- Presses the packing round a valve stem and is retightened in service with a spanner, with the handle off.
- Heights are from the pipe's axis. The packing's top is at 26.1 when new, 10 to 13.8 mm across, in a box of 13.8.
- The neck above the box is tapped M15 x 1 from 26.5 to its top at 33. The tap leaves about two incomplete pitches at the bottom.
- It should follow the packing down by 0.5 mm.
- The stem is 9.94 mm and turns inside it.
- A washer 0.8 mm thick lies on top, under a lever at 40, and needs a little play.
- A lock tongue passes 10.3 mm from the stem's axis.
- Quantity: 5,000 a year.

A spanner needs flats, so I turn the gland from 16 mm hexagon bar and leave the bar's own faces as a 3 mm head. The corners reach 9.2 mm from the axis and clear the lock tongue by about 1 mm.

A plain nose, 13.7 mm across and 2.3 long, enters the packing box and keeps the gland's thread above the tap's incomplete pitches. The first full thread starts at 29.05 and good thread in the neck at 28.5, which leaves the 0.5 mm of take-up.

The thread ends in a 1.5 mm relief under the head. The head's underside is at 36.1, so it stays 3.1 mm clear of the neck and never stops the gland early.

The overall length of 13 mm puts the top at 39.1. With the washer on it, 0.1 mm of play is left under the lever. The bore is 10 mm, and 304 resists the damp.

CAD program (FreeCAD, mm):

```python
"""Gland, nose down. z = 0 is the nose's end, which lies 26.1 mm above the pipe's axis when the packing is new."""

import FreeCAD as App
import Part
from FreeCAD import Vector
from math import cos, pi, radians, sin, tan

EDGE = 0.3
STEM_D = 10
GLAND_D = 15
GLAND_AF = 16
GLAND_L, GLAND_HEX_T = 13, 3  # tightened with the lever off
NOSE_D, NOSE_L, RELIEF_W = 13.7, 2.3, 1.5  # leaves 0.5 of take-up before a tap's lead of two pitches


def hexagon(af, height):
    """A hexagon with its corners chamfered at 30 degrees on both faces."""
    corner = af / 2 / cos(pi / 6)
    points = [Vector(corner * cos(i * pi / 3), corner * sin(i * pi / 3), 0) for i in range(6)]
    part = Part.Face(Part.makePolygon(points + points[:1])).extrude(Vector(0, 0, height))
    r = af / 2 - EDGE
    wide = r + height / tan(radians(30))
    part = part.common(Part.makeCone(r, wide, height))
    return part.common(Part.makeCone(wide, r, height))


under_head = GLAND_L - GLAND_HEX_T
gland = Part.makeCylinder(GLAND_D / 2, under_head - RELIEF_W - NOSE_L, Vector(0, 0, NOSE_L))
lead = [e for e in gland.Edges if abs(e.CenterOfMass.z - NOSE_L) < 0.01]
gland = gland.makeChamfer((GLAND_D - NOSE_D) / 2, lead)
gland = gland.fuse(Part.makeCylinder(NOSE_D / 2, under_head))
head = hexagon(GLAND_AF, GLAND_HEX_T).translated(Vector(0, 0, under_head))
gland = gland.fuse(head).removeSplitter()
gland = gland.cut(Part.makeCylinder(STEM_D / 2, GLAND_L))

result = gland
Part.show(result)
```
